The rotor of a 1.8° stepper motor has four toothed cores, each 16.5 mm long, and this is the sheet they are built from, at 2.56 million a year. It sits on a 21 mm shaft seat with a keyway 5 mm wide and 1.5 deep, and turns in a 48 mm bore whose teeth are pitched at 7.2°, with 0.08 mm of air gap. Two of the cores must stand half a tooth pitch from the other two on that same straight keyway, without a second die; the sheets must hold together as a core before they go on the shaft, and together they carry 8.5 N m.

The half-pitch offset sets the layout. A tab runs in the keyway, and the nearest tooth stands 1.8° beside its middle. A core that is turned over has that tooth 1.8° on the other side, so its teeth lie 3.6° on, and one die makes all four cores.

A core the wrong way up would look right, so two 3 mm holes lie on one diagonal only. Pins in the gluing fixture then accept it one way up.

The sheet is 0.5 mm electrical steel from a progressive die. Four dimples, 2.5 mm across and 0.25 high, press into the next sheet and make a rigid pack without welding; the last of a core's 33 sheets has holes in their place. The bore is 21.03 mm, so packs slide on and leave room for adhesive, and the 4.92 mm tab backs up the bond. Small round reliefs clear its roots. The 50 teeth are ground to 47.84 mm on the shaft. A sheet punched to that size would leave nothing to grind: a pack can sit 0.015 mm off centre in its play, and its tips would not clean up all round. So the die punches the tips to 48.04 mm, 0.1 mm more on the radius, and the floors of the tooth gaps lie 1.1 mm below the ground tips. The designer of the core's last sheet is asked for the same 48.04 mm, since it is ground with the rest.

The part in CadQuery (millimetres):

```python
"""Rotor lamination. Four half-sheared dimples lock it into the next sheet, so that a core leaves the die as one rigid pack."""

from math import cos, radians, sin
import cadquery as cq

SHEET = 0.5
BORE, AIR_GAP = 48, 0.08
TEETH, TOOTH_GAP, TOOTH_DEPTH = 50, 1.75, 1.1
TOOTH_PITCH = 360 / TEETH
KEY_W = 5
CORE_SEAT_D = 21
CORE_PLAY = 0.03
TAB_H = 1.3
TAB_PLAY = 0.08
TAB_RELIEF = 1.2
INDEX_D, INDEX_CIRCLE, INDEX_ANGLE = 3, 32, 45
DIMPLE_D, DIMPLE_H, DIMPLE_GRIP = 2.5, 0.25, 0.01  # the sheets' interlocks
ROTOR_D = BORE - 2 * AIR_GAP  # as ground on the shaft
GRIND_STOCK = 0.1  # on the radius, at the tips


def turned(point, angle):
    x, y = point
    return x * cos(radians(angle)) - y * sin(radians(angle)), x * sin(radians(angle)) + y * cos(radians(angle))


QUARTERS = (0, 90, 180, 270)
INDEX_SPOTS = [turned((INDEX_CIRCLE / 2, 0), INDEX_ANGLE + a) for a in (0, 180)]
DIMPLE_SPOTS = [turned((INDEX_CIRCLE / 2, 0), a) for a in QUARTERS]
ROTOR_GAP_ANGLES = [(k - 0.25) * TOOTH_PITCH for k in range(TEETH)]  # a tooth stands a quarter pitch beside the tab
CORE_BORE, TAB_W, TAB_TIP = CORE_SEAT_D + CORE_PLAY, KEY_W - TAB_PLAY, CORE_SEAT_D / 2 - TAB_H
TAB_RELIEFS = [(-TAB_TIP - TAB_H / 2, side * (TAB_W + TAB_RELIEF) / 2) for side in (-1, 1)]


def rotor_profile():
    """Turned over about its tab, a sheet has its teeth half a pitch further on. The two index holes then lie on the other diagonal,
    so the pins of the gluing fixture take each core one way up only."""
    return (
        cq.Workplane("XY")
        .circle(ROTOR_D / 2 + GRIND_STOCK)
        .circle(CORE_BORE / 2)
        .extrude(SHEET)
        .pushPoints([(-TAB_TIP - TAB_H, 0)])
        .rect(2 * TAB_H, TAB_W + TAB_RELIEF)
        .extrude(SHEET)
        .pushPoints(TAB_RELIEFS)
        .slot2D(TAB_H + TAB_RELIEF, TAB_RELIEF)
        .cutBlind(SHEET)
        .polarArray(ROTOR_D / 2, ROTOR_GAP_ANGLES[0], 360, TEETH)
        .slot2D(2 * TOOTH_DEPTH, TOOTH_GAP)
        .cutBlind(SHEET)
        .pushPoints(INDEX_SPOTS)
        .circle(INDEX_D / 2)
        .cutBlind(SHEET)
    )


result = (
    rotor_profile()
    .pushPoints(DIMPLE_SPOTS)
    .circle(DIMPLE_D / 2)
    .extrude(SHEET + DIMPLE_H)
    .pushPoints(DIMPLE_SPOTS)
    .circle((DIMPLE_D - DIMPLE_GRIP) / 2)
    .cutBlind(DIMPLE_H)
)
```
